The mop of a cleaning robot is wetted from a small pulsing pump at one side, and all of its width should get the same. Design the pipe that spreads the water. x runs across the robot from its middle.

The pipe lies in a groove under the bin, 6 mm wide, from x = −69 to 67. Three pairs of saddles at x = −38, 0 and 38 set it sideways, 3 mm apart, and glue holds it. The groove's roof is 1.5 mm above the pipe's axis. A silicone hose of 2.8 mm bore comes from the pump and ends at x = 66.5; there is room to push 5 mm into it. Below, the mop's carrier has 6 mm openings at x = −57, −19, 19 and 57.

Tap water, sometimes with cleaner, stands in the pipe between runs. Quantity: 60,000 a year.

Even wetting means that the water must lose its pressure in the outlets, not along the pipe. Four 0.6 mm holes have 4 × 0.28 = 1.1 mm² together. A tube 3 mm outside with a 0.3 mm wall has a bore of 4.5 mm², four times as much, so the far hole gets nearly what the near one does. The holes stand over the carrier's four openings.

Stainless steel 304 doesn't rust in standing water, and such small holes drill cleanly in its thin wall. A moulded pipe would need a core 2.4 mm thick and nearly 140 long.

The tube is cut to reach from x = −68 to 71.5, which gives the hose 5 mm to grip. The far end is pressed flat over 4 mm, so it needs no plug. The flat is about 4.5 mm wide and fits the groove, but it does so either way up, so it doesn't show which way the holes face. Upside down, they would lie against the groove's roof. The fitter must see all four holes in the groove's open side before the glue sets.

The part in CadQuery (millimetres):

```python
"""Drip tube. The pump's pulses lose 900 Pa in its four holes and 90 along it, so all four give alike. Its end is pressed shut and lies level; the holes face down, toward -z."""

from math import pi
import cadquery as cq

DRIP_X = (-57, -19, 19, 57)
DRIP_HOLE = 0.6
TUBE_X = (-68, 71.5)
TUBE_D = 3
TUBE_WALL = 0.3
TUBE_FLAT = 4

(x0, x1), r = TUBE_X, TUBE_D / 2
flat, round_again = x0 + TUBE_FLAT, x0 + TUBE_FLAT + 1.2 * TUBE_D
wide = pi * (TUBE_D - TUBE_WALL) / 2 + TUBE_WALL

pressed_end = cq.Workplane("YZ", origin=(x0, 0, 0)).rect(wide, 2 * TUBE_WALL).extrude(flat + 0.2 - x0)
round_tube = cq.Workplane("YZ", origin=(round_again, 0, 0)).circle(r).extrude(x1 - round_again)
transition = (
    cq.Workplane("YZ", origin=(flat, 0, 0))
    .ellipse(wide / 2 - 0.05, TUBE_WALL - 0.02)
    .workplane(offset=round_again - flat)
    .circle(r)
    .loft()
)
bore = cq.Workplane("YZ", origin=(round_again, 0, 0)).circle(r - TUBE_WALL).extrude(x1 - round_again)
holes = cq.Workplane("XY").pushPoints([(x, 0) for x in DRIP_X]).circle(DRIP_HOLE / 2).extrude(-TUBE_D)

tube = pressed_end.union(round_tube).union(transition).cut(bore).cut(holes)

result = tube
```
